In a fingertip sensor a rigid metal dome hangs round a ring of six measuring tiles. Something must centre the dome, yield a little when a finger drags it, and raise the capacitance between dome and tiles.

Datum: sensor root y = 0, nose toward -y, z up through the touch face.
- Tile faces: x ±6.5 at the sides; two at the nose, with middles at (±3.67, -22.81) and turned 33°. They reach from z 0.6 to 4.0. The frame's heel closes the ring at y -3.2.
- The dome's skirt runs parallel to all of these, 0.5 mm outside. It slides down over the part from above, on wet silicone adhesive. The part is bonded to the tiles first, and the skirt to the part as the adhesive cures.
- In use the dome sinks up to 0.25 mm. Under 10 N of drag it should shift less than 0.1 mm.
- Below z 0.5 there is metal.

Indoors, 0 to 40 °C. Quantity: 20 a year.

One elastic band fills the gap all round. Silicone follows the small movements, and a filler of barium titanate raises its permittivity to about 8. At Shore 40 A I expect it to hold the drag within 0.1 mm; this is to be tested.

The band is pressed in a mould round a faceted pillar with the shape of the tile ring. Its wall is 0.6 mm, 0.1 more than the gap. The skirt squeezes it against the tiles and the heel, which centres the dome and leaves no air between band and tiles.

It is 2.9 mm high, from z 1.1 to 4.0, flush with the tops of the tiles. That leaves 0.6 mm below it for rubber that the sinking skirt drags down. Inner corners have a radius of 1.2 mm. A 0.3 mm chamfer on the upper outer edge lets the skirt start over the oversize band.

The model, in build123d:

```python
"""Dielectric. A band round the tiles, flush with their top edges. It bears on the six tiles and on the core's heel, and is free between them."""

import math
from build123d import *

PAD_W = 18
PAD_L = 26
PAD_NOSE_R = 8
RIM = 0.7
SKIN, ELECTRODE = 0.7, 0.5  # two rubber caps, bonded on the pressure plate
PLATE_WALL = 0.8
SIDE_GAP, DIELECTRIC_SQUEEZE, DIELECTRIC_Z, DIELECTRIC_R = 0.5, 0.1, 1.1, 1.2  # a band, squeezed between tiles and skirt, centres and guides the plate
BOARD_Z = 3.2
BOARD_T = 0.8
SIDE_TILES_Y, NOSE_ANGLE, NOSE_OUT, NOSE_FACET = (-9.3, -15.8), 33, 4.9, 5  # the nose's facets: from the middle of its radius, and their width
FACET_CORNER = (1.7, 2.5)
BREAK = 0.3
RUBBER = SKIN + ELECTRODE
LAYERS = RUBBER + PLATE_WALL + SIDE_GAP
FACE_Z = BOARD_Z + BOARD_T


def nose_facet(hand=1):
    """The middle of a facet of the nose, the way along it toward the side, and the way out of it."""
    turn = math.radians(NOSE_ANGLE)
    along, out = Vector(hand * math.cos(turn), math.sin(turn)), Vector(hand * math.sin(turn), -math.cos(turn))
    return Vector(hand * (PAD_W / 2 - PAD_NOSE_R), -RIM - PAD_L + PAD_NOSE_R) + out * NOSE_OUT, along, out


def facet_plan(inset=0.0, heel_out=0.0):
    """The facets on which the cells lie: two sides, and two at the nose. The heel has none, and may run out further."""
    side, heel = PAD_W / 2 - LAYERS, -RIM - LAYERS + heel_out
    middle, along, _ = nose_facet()
    half = [*(tuple(middle + along * end * NOSE_FACET / 2)[:2] for end in (-1, 1)),
            (side, SIDE_TILES_Y[1] - NOSE_FACET / 2), (side, heel - FACET_CORNER[1]), (side - FACET_CORNER[0], heel)]
    with BuildSketch() as plan:
        Polygon(*half, *((-x, y) for x, y in half[::-1]), align=None)
        if inset:
            offset(amount=-inset, kind=Kind.INTERSECTION)
    return plan.sketch


def band_plan(grown=0.0):
    """The facets with round corners: the inside of the dielectric or, grown, its outside."""
    facets = facet_plan(-grown)
    with BuildSketch() as plan:
        add(facets)
        fillet(plan.vertices(), DIELECTRIC_R + grown)
    return plan.sketch


def cap(outside, inside):
    with BuildPart() as layer:
        add(outside)
        add(inside, mode=Mode.SUBTRACT)
    return layer.part


def dielectric_forms():
    """As moulded, before the skirt squeezes it; with a lead-in for the skirt."""
    outer, inner = band_plan(SIDE_GAP + DIELECTRIC_SQUEEZE), band_plan()
    with BuildPart() as outside:
        with BuildSketch(Plane.XY.offset(DIELECTRIC_Z)):
            add(outer)
        extrude(amount=FACE_Z - DIELECTRIC_Z)
        chamfer(outside.edges().group_by(Axis.Z)[-1], BREAK)
    with BuildPart() as inside:
        with BuildSketch(Plane.XY.offset(DIELECTRIC_Z)):
            add(inner)
        extrude(amount=FACE_Z - DIELECTRIC_Z)
    return outside.part, inside.part


result = cap(*dielectric_forms())
```
